In a drone battery, cells stand in columns of three. This part joins the three cells of one column in parallel, and that column in series with the next.

- Cells: six of 21.2 mm diameter, in two columns of three, at a pitch of 22.3 mm both ways.
- Welded to the cells by laser: in one column to the flat bottoms of the cans, in the other to the positive caps, which are 11 mm wide and stand 0.5 mm proud. The rim of the can round each cap is negative, and is covered by a paper ring 0.3 mm thick with a bore of 11.6 mm.
- Current from column to column: about 15 A for most of a flight, 68 A at full thrust.
- The next bar of the same kind repeats every 44.6 mm along the pack and must not touch.
- The cell holder behind is 68 mm high.
- Two banks stand end to end with 1.6 mm between their cells, for two bars and the insulation.
- 3,000 a year.

Current sets the section and the gap between the banks sets the thickness. Copper of 0.3 mm leaves 1 mm for insulation between two bars, and it is thin enough to weld to a can without overheating the cell.

The bar measures 36.3 x 58.6 mm, which reaches 7 mm past the centres of the outer cells and stays 8.3 mm from its neighbour. Two 8 mm holes lie on the line between the columns, so the current crosses (58.6 - 16) x 0.3 = 12.8 mm². At 68 A that is 5.3 A/mm², and the 22.3 mm to the next column lose about 0.14 W.

Over each cell a slot of 8 x 1.2 mm parts the copper. A seam can go on either side of it, so one poor weld doesn't open the joint. On the positive caps both seams must stay within 5 mm of the cell's centre: further out, the laser could burn through the paper ring and short the cell to its own can. The corners are rounded to 4 mm, to spare the insulation. Laser cutting needs no tool and leaves the outline free to change.

The model, in CadQuery:

```python
"""Busbar. Joins three cells in parallel, and two such groups in series; laser-welded to the ends of the cells"""

import cadquery as cq

CELL_PITCH = 22.3
ROWS = 3
BUSBAR_T = 0.3
columns = 2

bar = (
    cq.Workplane("XY")
    .box(
        (columns - 1) * CELL_PITCH + 14,
        (ROWS - 1) * CELL_PITCH + 14,
        BUSBAR_T,
        centered=(True, True, False),
    )
    .edges("|Z")
    .fillet(2 * columns)
    .faces(">Z")
    .workplane(origin=(0, 0, 0))
    .rarray(CELL_PITCH, CELL_PITCH, columns, ROWS)
    .slot2D(8, 1.2, 90)
    .cutThruAll()
)
if columns == 2:
    bar = (
        bar.faces(">Z")
        .workplane(origin=(0, 0, 0))
        .rarray(CELL_PITCH, CELL_PITCH, 1, ROWS - 1)
        .circle(4)
        .cutThruAll()
    )

result = bar
```
